- Carries the steering head of a robot's driven front wheel, and swings ±2° on springs.
- Datum: the middle of the pivot line. Distances are to each side, then ahead.
- Pivot ears below the arm: outer faces at ±152.4 mm, each with two M4 nuts 12 mm further in, 6.35 mm ahead of and behind the line.
- Steering housing: 20 mm body at 0, 111.1, with a 33 mm flange on top and three M3 screws on a 26.5 mm circle.
- Springs, 25.4 mm across, above and below at ±76.2, 98.4. A 10 mm post passes through each.
- M3 screws: motor pillars at ±24.75, 99.1; sonar foot at ±16, 127.4; switch at +38.2, 117.1.
- Keep clear: a battery with its strap, 156 mm wide, ending 42 mm ahead, and 10 mm posts at ±50.8, 67.5.
- Load: 20 N of thrust at the floor, 141 mm below the arm. The steering axis should tilt as little as possible.
- 100 a year.

Battery and posts stand between the pivots and the steering head, so the arm goes round them as a flat horseshoe. Its side limbs are 25.4 mm wide. The front is 50.8 mm deep, which takes the housing's flange, the motor pillars and the sonar and switch screws on one plate.

Thrust at the floor twists the arm: 20 N x 141 mm is 2.8 N m. Stiffness therefore decides the material. Steel is about three times as stiff as aluminium at the same 3 mm, and I estimate 1.3° of tilt at this load, still to be tested.

The outline and plain holes are cut by laser, with no bends. The three M3 holes for the housing are drilled and tapped, so its screws go in from above without nuts near the turning fork. Holes of 13 mm leave the spring posts 1.5 mm all round with the arm level. Powder coat protects the steel.

The part in OpenSCAD (millimetres):

```openscad
/*
Swing arm. Of steel: the drive's rated 20 N at the floor twist it by 1.3 degrees.

The underside lies on Z = 0, ahead is -Y, and the brief's + side is +X.
The pivot line, the brief's datum, runs at Y = 9.5, 13.75 below the underside.
*/

$fn = 240;

INCH = 25.4;
PLATE = 3;
// ISO 273 clearance holes
CLEAR_M3 = 3.4;
CLEAR_M4 = 4.5;
PIN_D = 3;
EDGE_R = 2;
SIDES = [-1, 1];
KING_Y = -4 * INCH;
STEER_STOP = 92;
PIVOT_Y = 9.5;
DECK_W = 12 * INCH;
DECK_R = 5 * INCH;
ARM_W = INCH;
ARM_INNER_R = 3 * INCH;
ARM_HOLE = 6.5;
ARM_HOLE_AT = [115.5, -64];  // spare holes, one on each side
EAR_W = INCH;
EAR_SCREW_X = 12;
EAR_PITCH = INCH / 2;
EAR_X = DECK_W / 2;
SPRING_X = 3 * INCH;
SPRING_Y = -3.5 * INCH;
NECK_HOLE = 13;
HOME_PIN_R = 18;
HOUSING_PCD = 26.5;
HOUSING_HOLE = 20.3;
HOUSING_TAP = 3;
STEPPER_OFFSET = 12;
STEPPER_PITCH = 49.5;
STEPPER_Y = KING_Y + STEPPER_OFFSET;
V3_HOLES = [[-11.1, -5.15], [11.1, 5.15]];
V3_PLUNGER = -9.1;
V3_FREE = 10.75;
HOME_PRESS = 1.7;  // at the stop: the switch trips at 1.2 and bottoms at 2.2
STOP_Y = HOME_PIN_R * cos(STEER_STOP) - PIN_D / 2;
HOME_AT = [HOME_PIN_R - V3_PLUNGER, KING_Y + STOP_Y - V3_FREE + HOME_PRESS];
FOOT_SCREW = HOME_AT + V3_HOLES[0];

function polar(radius, angles) = [for (a = angles) radius * [cos(a), sin(a)]];

// A whole outline from its right half.
function mirrored(half) =
    concat(half, [for (i = [len(half) - 1 : -1 : 0]) [-half[i].x, half[i].y]]);

// A quarter turn about a centre, from one angle to another.
function arc(at, radius, from, to) =
    let (steps = $fn / 4)
    [for (p = polar(radius, [for (i = [0 : steps]) from + (to - from) * i / steps])) at + p];

HOUSING_SCREWS = [for (p = polar(HOUSING_PCD / 2, [60, 180, 300])) [p.x, KING_Y + p.y]];
HOME_SCREWS = [for (p = V3_HOLES) HOME_AT + p];
EAR_SCREWS = mirrored([for (s = SIDES) [EAR_X - EAR_SCREW_X, PIVOT_Y + s * EAR_PITCH / 2]]);
SPRING_POSTS = mirrored([[SPRING_X, SPRING_Y]]);
STANDOFFS = mirrored([[STEPPER_PITCH / 2, STEPPER_Y]]);

back = PIVOT_Y + EAR_W / 2;
outer_x = DECK_W / 2;
inner_x = outer_x - ARM_W;
ear_r = EDGE_R / 2;

module outline() {
    polygon(mirrored(concat(
        arc([outer_x - DECK_R, 0], DECK_R, -90, 0),
        arc([outer_x - ear_r, back - ear_r], ear_r, 0, 90),
        arc([inner_x + ear_r, back - ear_r], ear_r, 90, 180),
        arc([inner_x - ARM_INNER_R, 0], ARM_INNER_R, 0, -90)
    )));
}

module holes(d, places) {
    for (p = places)
        translate(p) circle(d = d);
}

linear_extrude(height = PLATE)
    difference() {
        outline();
        holes(HOUSING_HOLE, [[0, KING_Y]]);
        holes(NECK_HOLE, SPRING_POSTS);
        holes(ARM_HOLE, mirrored([ARM_HOLE_AT]));
        holes(CLEAR_M4, EAR_SCREWS);
        holes(CLEAR_M3, concat(STANDOFFS, HOME_SCREWS, [[-FOOT_SCREW.x, FOOT_SCREW.y]]));
        holes(HOUSING_TAP, HOUSING_SCREWS);
    }
```
